- Joins a folding spray boom to a drone's landing gear. The boom swings forward 90° by hand.
- Datum: the boom's pivot, at the middle of the tongue's thickness; x outward along the boom, z up along the pivot.
- Boom end: a tongue 12 mm thick and 18 mm wide, with a square heel 9 mm behind the pivot. It has a 5.1 mm pivot hole and a 4.1 mm lock hole at x = 9.5 mm.
- It turns on a 1.2 mm nylon washer below, 15 mm across, and 1.5 mm of washer and spring above, 10 mm across, round an M5 screw. An M4 thumb screw locks it straight.
- Frame: two bars 11 mm wide, with a 28 mm gap centred at x = -23.7, z = -7 mm. The gap's direction tilts 15° from z, top inward. The bars have M3 holes 11 mm apart across the boom.
- Load: 14 N·m, up or down.
- Wet; 4,000 a year, left and right.

Fork, stop and the slanted post between the bars all show in one side view. So the whole shape is an extruded 6061 section, sawn 24 mm wide, drilled in a jig and anodised. It is symmetrical across its width and serves left and right.

The ears are about 7 mm thick. The boom turns on its washers, but lands beside them stand only 0.3 mm below and 0.5 mm above the tongue. Pressed up or down, the tongue tips over the lower washer's rim. The washer and spring above have at most 0.2 mm of room under the screw's head and the upper ear, so they jam there before the tongue meets the land above. Pressed down, the lower washer's rim must give about 0.15 mm before the land below helps. So the lands don't spare the lower washer: a nylon one may dent at full load, a stainless one of the same size won't. The contacts are about 12 mm apart, so 14 N·m gives 1,170 N and roughly 100 MPa at an ear's root, against some 275 MPa yield.

The fork's back wall, 9.15 mm behind the pivot, stops the heel with the boom straight. The upper ear has an 8.7 mm bore for the pivot screw's head and an M4 thread for the thumb screw; the lower one is tapped M5. Two M3 clearance holes run through the post.

The model, in build123d:

```python
"""Boom clevis."""

import math
from collections import namedtuple
from build123d import *

ARM_Z = 420  # arm axes and shell seam above the floor
COARSE = {3: 0.5, 4: 0.7, 5: 0.8}  # ISO 261 pitches
CLEARANCE = {3: 3.4, 4: 4.5, 5: 5.5}  # ISO 273 medium holes
PLATE_T = 2.5
CLAMP_H = 50
LEG_TOP_X = 118
SPLAY = 20
BAR_W = 11
BAR_GAP = 28
BAR_Z = 170
CLEVIS_SCREW_Y = 5.5
FRAME_Z = ARM_Z - CLAMP_H / 2 - PLATE_T
BOOM_X, BOOM_Z, BOOM_RISE = 222, 179, 5
CLEVIS_W, CLEVIS_REACH, CLEVIS_EAR, HEEL, BOOM_TONGUE, BOOM_WASHER = 24, 13.5, 7, 9, 12, 1.2
BED_X, BED_PLAY, GROOVE_X = 8, 0.3, 5.5  # the clevis's lands begin beside the washers
ROOT_LOCK_X = 9.5
Hole = namedtuple("Hole", "at along d depth thread ream", defaults=(0, False))  # thread: its tapped depth
DOWN = (0, 0, -1)
CUT = Mode.SUBTRACT


def cos(a):
    return math.cos(math.radians(a))


def tan(a):
    return math.tan(math.radians(a))


def turned(points):
    """The solid that a list of (r, z) sweeps about Z."""
    return Solid.revolve(Face(Wire.make_polygon([(r, 0, z) for r, z in points])), 360, Axis.Z)


def rounded(corners, inset=0, z=0):
    """The outline through (x, y, radius), anticlockwise, moved in by inset."""
    edges, ends = [], []
    for a, b, c in zip(corners[-1:] + corners, corners, corners[1:] + corners[:1]):
        u, v = Vector(b[0] - a[0], b[1] - a[1]).normalized(), Vector(c[0] - b[0], c[1] - b[1]).normalized()
        turn = math.atan2(u.cross(v).Z, u.dot(v))
        inward = Vector(-u.Y - v.Y, u.X + v.X).normalized()
        point = Vector(b[0], b[1], z) + inward * (inset / math.cos(turn / 2))
        r = max(b[2] - inset * math.copysign(1, turn), 0.3) if b[2] else 0
        reach = r * math.tan(abs(turn) / 2)
        ends.append((point - u * reach, point + inward * math.copysign(r / math.cos(turn / 2) - r, turn), point + v * reach))
    for (start, middle, end), following in zip(ends, ends[1:] + ends[:1]):
        if (end - start).length > 1e-6:
            edges.append(Edge.make_three_point_arc(start, middle, end))
        edges.append(Edge.make_line(end, following[0]))
    return Wire(edges)


def drill(holes):
    """Drills, reams and taps the piece in hand."""
    for hole in holes:
        r, core = hole.d / 2, (hole.d - COARSE[hole.d] if hole.thread else hole.d) / 2
        side = [(r, 0), (r, hole.thread), (core, hole.thread)] if 0 < hole.thread < hole.depth else [(r, 0)]
        last = side[-1][0]
        add(Plane(hole.at, z_dir=hole.along) * turned([(0, 0), *side, (last, hole.depth), (0, hole.depth + last * tan(31))]), mode=CUT)


def leg_frame(side, y=0):
    """At the top of a leg, z up along it, x outward; side 1 is the right."""
    return Pos(side * LEG_TOP_X, y, FRAME_Z) * Rot(0, 0, 90 - 90 * side) * Rot(0, -SPLAY, 0)


def along_leg(z):
    return Pos(0, 0, (z - FRAME_Z) / cos(SPLAY))


def boom_frame(side):
    """At the root pivot, x along the boom."""
    return Pos(side * BOOM_X, 0, BOOM_Z) * Rot(0, 0, 90 - 90 * side) * Rot(0, -BOOM_RISE, 0)


BAR_SEAT = boom_frame(1).inverse() * leg_frame(1) * along_leg(BAR_Z)  # between the bars, seen from the boom
FORK_GAP, FORK_PLAY = BOOM_TONGUE / 2 + BOOM_WASHER, 0.5
CLEVIS_TOP = FORK_GAP + CLEVIS_EAR
CLEVIS_HOLES = [*(Hole(tuple((BAR_SEAT * Pos(0, y, BAR_GAP / 2)).position), tuple(-Plane(BAR_SEAT).z_dir), CLEARANCE[3], BAR_GAP + 1) for y in (-CLEVIS_SCREW_Y, CLEVIS_SCREW_Y)),
                Hole((0, 0, CLEVIS_TOP), DOWN, 8.7, CLEVIS_EAR + 1), Hole((0, 0, -FORK_GAP), DOWN, 5, CLEVIS_EAR + 3, CLEVIS_EAR + 3),
                Hole((ROOT_LOCK_X, 0, CLEVIS_TOP), DOWN, 4, CLEVIS_EAR + 3, CLEVIS_EAR + 2)]


def clevis_section():
    """The extrusion's outline, in x and z. The boom turns on its washers; pressed up or down, its tongue bears on the washers' rims before it meets an upper land."""
    ear, back, roof = CLEVIS_TOP, -HEEL - 0.15, FORK_GAP + FORK_PLAY
    bed, land = -BOOM_TONGUE / 2 - BED_PLAY, BOOM_TONGUE / 2 + FORK_PLAY
    post = [(BAR_SEAT * Pos(x * BAR_W / 2, 0, z * BAR_GAP / 2)).position for x, z in ((1, 1), (-1, 1), (-1, -1), (1, -1))]
    return rounded([*((p.X, p.Z, 0.6) for p in post), (back - 6, -ear, 4), (CLEVIS_REACH, -ear, 2), (CLEVIS_REACH, bed, 0.6), (BED_X + 1, bed, 1), (BED_X, -FORK_GAP, 1),
                    (back, -FORK_GAP, 1), (back, land, 1), (-GROOVE_X - 1, land, 1), (-GROOVE_X, roof, 1), (GROOVE_X, roof, 1), (GROOVE_X + 1, land, 1),
                    (CLEVIS_REACH, land, 0.6), (CLEVIS_REACH, ear, 2), (back - 10, ear, 3)])


with BuildPart() as clevis:
    with BuildSketch(Plane.XZ):
        add(Face(clevis_section()))
    extrude(amount=CLEVIS_W / 2, both=True)
    drill(CLEVIS_HOLES)

result = clevis.part
```
